The fork at the end of a robot's forearm carries the swinging wrist head and both wrist motors. From the swing axis, x back, y across, z up, in mm:

- The head is 65 wide and 72 across, and swings 130° each way. Its drive and tool flange, 64 across, swing with it and reach 105 from the axis.
- Reducer on the side face y = 47: 70 body, eight M4 on 80; peak 74 N m.
- On the opposite face, y = −47: a 50 × 65 × 7 bearing, with a 48 × 62 × 5 seal inside it.
- Two motors, 60 square and 97 long, lie across at x = 111 and 177; they slide to tighten belts. Their plates take M4 at z ±36.5: at x = 91 and 115 on y = 47, at x = 157 and 181 on y = −47.
- Side covers: M4 at (78, ±52) and (210, ±38) on both faces.
- Forearm at x = 226: M6 at y ±29, z ±13, and two 5 mm dowels at (y, z) = (−24, −32) and (24, 32). A hard stop bends this joint by about 400 N m. Leads with 15 mm plugs pass through it.
- Zero gauge: a 5 mm pin enters the cheek from below at x = 0, y = −40.5.

Height up to 140. Coolant mist. 300 a year.

Two cheeks, a motor bay and a flange in one light piece make a cored sand casting in A356. One core forms the gap between the cheeks, the other the bay.

The gap is 68 mm, 1.5 mm clear of the head on each side, and leaves 13 mm cheeks. Behind the head, the web ends in a nose of 17 mm radius and slopes away to both sides, so the head can swing past square.

One cheek is bored 70 mm for the reducer. The other has a 64.98 mm press seat for the bearing, 7 mm deep, and a 62 mm bore for the seal, which leaves the bearing a 1.5 mm shoulder. The M4 threads round both bores run through into the gap, so their screws are set in thread sealant against the mist.

Windows 64 mm high pass the motors from either side. M4 threads beside them take the motors' adjustable mounts.

The rear wall is 14 mm thick and threaded right through. Tilting about the lower edge, 400 N m pulls an upper M6 with about 2.6 kN. A 32 mm hole lets the plugs through.

The model, in build123d:

```python
"""Wrist fork."""

import functools
import math
from typing import NamedTuple
from build123d import *

CUT = Mode.SUBTRACT
SIDE = Plane.XZ  # side outlines are drawn in x and z; its normal points to -y
FLIP = Rot(180, 0, 0)
NEAR = Rot(90, 0, 0)
FAR = Rot(-90, 0, 0)
BACK = Plane.YZ.location
DRAFT, STOCK = 2, 3  # castings: draft in degrees, machining stock
ZERO_D = 5  # the head is at its zero when a gauge with two pins of this size enters a hole in the fork and one in the head
GRIP = 0.02


class Holes(NamedTuple):
    """Like holes. Each place lies on the face where the screw bears or enters, with z out of the metal."""
    places: list
    d: float
    depth: float
    kind: str = "clear"  # clear (drilled through), blind, tap, tap through, ream
    seat: tuple = ()  # counterbore or spot face: diameter, height above the place
    pointed: bool = False  # it ends in the drill's cone


class Belt(NamedTuple):
    """Round-tooth (HTD) belt with its two pulleys."""
    pitch: float
    width: float
    teeth: int
    driver: int
    driven: int
    span: float
    level: float  # the belt's middle above the motor's flange


def polar(r, angle):
    return r * math.cos(math.radians(angle)), r * math.sin(math.radians(angle))


def ring(face, circle, count, start=0, skip=()):
    return [face * Pos(*polar(circle / 2, start + 360 * k / count)) for k in range(count) if k not in skip]


def spots(face, points):
    return [face * Pos(*p) for p in points]


def grid(x, y):
    return [(x, y), (-x, y), (-x, -y), (x, -y)]


def up(z):
    return Pos(0, 0, z)


FOREARM = 738
BEND_BELT = Belt(3, 9, 104, 30, 30, 111, 10.3)
TWIST_BELT = Belt(3, 9, 148, 30, 30, 177, 10.3)
SEAM_X = -512
HALF = 47
NOSE_SCREWS, NOSE_DOWELS = grid(29, 13), [(-24, -32), (24, 32)]  # the joint with the forearm
NOSE_WAY = [(0, 8, 5), (0, 29, 5)]  # the plug of the motor at x = 111 passes the middle hole, and its lead is then laid up into this slot
FOREARM_SIDES = [Pos(0, -HALF, 0) * NEAR, Pos(0, HALF, 0) * FAR]
FORK_END = FOREARM + SEAM_X
FORK_SIDE = [(-18, -14, 44), (50, 20, 83), (FORK_END - 9, -37, 9), (FORK_END - 9, 37, 9), (50, -20, 83), (-18, 14, 44)]
FORK_GAP, FORK_BACK, FORK_HOLE = 34, 14, 32
FORK_SLOT = [(-110, -100, 10), (118, -100, 10), (70, 0, -17), (118, 100, 10), (-110, 100, 10)]  # lets the head swing 130 degrees each way
FORK_ROOM = [(76, 0, 12), (112, -42, 8), (FORK_END - FORK_BACK - 6, -34, 6), (FORK_END - FORK_BACK - 6, 34, 6), (112, 42, 8)]  # motor bay
FORK_WINDOW = [(84, -26, 6), (205, -26, 6), (205, 26, 6), (84, 26, 6)]
COVER_SCREWS, COVER_BULGE = [(78, -52), (78, 52), (210, -38), (210, 38)], 20  # fork and cover swell round the first two
WRIST_SLOTS = [(-20, -36.5), (-20, 36.5), (4, -36.5), (4, 36.5)]
J5_MOTOR, J6_MOTOR = Pos(BEND_BELT.span, HALF, 0) * FAR, Pos(TWIST_BELT.span, -HALF, 0) * NEAR
BEND_FLANGE = (90, 4, 80, 8)
BEND_BODY = 70
J5_GEAR = FOREARM_SIDES[1]
FORK_COVERS = [Holes(spots(face, COVER_SCREWS), 4, 8, "tap") for face in FOREARM_SIDES]
FORK_SLOTS = [Holes(spots(face, WRIST_SLOTS), 4, 9, "tap through") for face in (J6_MOTOR, J5_MOTOR)]
FORK_BEND = Holes(ring(J5_GEAR, BEND_FLANGE[2], BEND_FLANGE[3]), 4, HALF - FORK_GAP, "tap through")
FORK_FACE = Pos(FORK_END, 0, 0) * BACK
FORK_NOSE = Holes(spots(FORK_FACE, NOSE_SCREWS), 6, FORK_BACK, "tap through")
FORK_DOWELS = Holes(spots(FORK_FACE, NOSE_DOWELS), 5, 7, "ream")
PIVOT_BEARING = (50, 65, 7)
PIVOT_SEAL = (48, 62, 5)
FORK_KEEPERS = Holes(ring(FOREARM_SIDES[0], PIVOT_BEARING[1] + 10, 3), 4, HALF - FORK_GAP, "tap through")  # washers that keep the bearing in
FORK_ZERO, HEAD_ZERO = (Holes([Pos(0, y, z) * FLIP], ZERO_D, 7, "ream", pointed=True) for y, z in ((-(HALF + FORK_GAP) / 2, -58), (-20, -35)))  # blind, and reached from below with the covers on


def outline(rounds, inset=0.0):
    """A closed line that runs anticlockwise round circles (x, y, radius), like a belt; a negative radius is a hollow corner."""
    rounds = [(x, y, r - inset) for x, y, r in rounds]
    ways = [math.atan2(b[1] - a[1], b[0] - a[0]) - math.acos((a[2] - b[2]) / math.dist(a[:2], b[:2])) for a, b in zip(rounds, rounds[1:] + rounds[:1])]
    on = lambda c, way: (c[0] + c[2] * math.cos(way), c[1] + c[2] * math.sin(way), 0)
    edges = []
    for k, c in enumerate(rounds):
        come, go = ways[k - 1], ways[k]
        turn = (go - come) % math.tau if c[2] > 0 else -((come - go) % math.tau)
        edges += [Edge.make_three_point_arc(on(c, come), on(c, come + turn / 2), on(c, go)), Edge.make_line(on(c, go), on(rounds[(k + 1) % len(rounds)], go))]
    return Wire(edges)


def prism(rounds, low, high, plane=Plane.XY, inset=0.0):
    return plane * Solid.extrude(Face(outline(rounds, inset)).moved(up(low)), (0, 0, high - low))


def slab(rounds, low, high, parting=0.0, edges=(0, 0), plane=Plane.XY, inset=0.0):
    """The outline from low to high, with draft from the parting and a radius on the lower and the upper edge."""
    solid = Solid.make_loft([outline(rounds, inset + abs(z - parting) * math.tan(math.radians(DRAFT))).moved(up(z)) for z in sorted({low, min(max(parting, low), high), high})], True)
    for end, radius in zip((0, -1), edges):
        if radius:
            solid = solid.fillet(radius, solid.edges().group_by(Axis.Z)[end])
    return plane * solid


def rod(d, low, high, at=Location()):
    return Solid.make_cylinder(d / 2, high - low).moved(at * up(low))


def peg(d, low, high, at=Location()):
    """A round boss with draft, d across at low."""
    return Solid.make_cone(d / 2, d / 2 - abs(high - low) * math.tan(math.radians(DRAFT)), abs(high - low)).moved(at * up(low) * (FLIP if high < low else Location()))


def turned(points, at=Location()):
    """A half section (radius, z) turned about z."""
    return Solid.revolve(Face(Wire.make_polygon([(r, 0, z) for r, z in points])), 360, Axis.Z).moved(at)


def bore(d, depth, at, lead=0.5, over=12):
    """A seat below the place, with a lead-in chamfer."""
    return turned([(0, -depth), (d / 2, -depth), (d / 2, -lead), (d / 2 + lead, 0), (d / 2 + lead, over), (0, over)], at)


def cut(*tools):
    """Takes the solids, one by one, from the piece that is being built."""
    for tool in tools:
        add(tool, mode=CUT)


def drill(*groups):
    """Cuts the holes from the piece that is being built."""
    for holes in groups:
        past = 2 * (holes.kind in ("clear", "tap through"))
        tools = [rod(holes.d, -holes.depth - past, 1.5, p) for p in holes.places]
        if holes.pointed:
            tools = [turned([(0, -holes.depth - 0.3 * holes.d), (holes.d / 2, -holes.depth), (holes.d / 2, 1.5), (0, 1.5)], p) for p in holes.places]
        if holes.seat:
            tools = [turned([(0, -holes.depth - past), (holes.d / 2, -holes.depth - past), (holes.d / 2, 0), (holes.seat[0] / 2, 0), (holes.seat[0] / 2, holes.seat[1]), (0, holes.seat[1])], p) for p in holes.places]
        add(tools, mode=CUT)


def block(x0, x1, y0, y1, z0, z1):
    return Solid.make_box(x1 - x0, y1 - y0, z1 - z0).moved(Pos(x0, y0, z0))


@functools.cache
def fork_outside():
    with BuildPart() as fork:
        add(slab([*FORK_SIDE[:2], *[(x + STOCK + 1, z + 0.4 * math.copysign(1, -z), r) for x, z, r in FORK_SIDE[2:4]], *FORK_SIDE[4:]], -HALF - STOCK, HALF + STOCK, plane=SIDE))
        add([peg(COVER_BULGE + 4, 0, side * (HALF + STOCK), NEAR * Pos(*p)) for p in COVER_SCREWS[:2] for side in (-1, 1)])
    return fork.part


@functools.cache
def fork_rooms():
    """The cores: the gap between the cheeks, and the motor bay."""
    with BuildPart() as bay:
        add(prism(FORK_ROOM, 9 - HALF, HALF - 9, SIDE))
        add(prism(FORK_WINDOW, -HALF - STOCK, HALF + STOCK, SIDE))
    return prism(FORK_SLOT, -FORK_GAP, FORK_GAP, SIDE), bay.part


with BuildPart() as fork:
    add(fork_outside())
    add(fork_rooms(), mode=CUT)
    add(block(-99, FORK_END, -HALF, HALF, -99, 99), mode=Mode.INTERSECT)
    cut(bore(BEND_BODY, 15, J5_GEAR), bore(PIVOT_BEARING[1] - GRIP, PIVOT_BEARING[2], FOREARM_SIDES[0]), rod(PIVOT_SEAL[1], -15, 0, FOREARM_SIDES[0]))
    cut(rod(FORK_HOLE, -FORK_BACK - 1, 1, FORK_FACE), prism(NOSE_WAY, -FORK_BACK - 1, 1, Plane(FORK_FACE)))
    drill(*FORK_COVERS, *FORK_SLOTS, FORK_BEND, FORK_KEEPERS, FORK_NOSE, FORK_DOWELS, FORK_ZERO)

result = fork.part
```
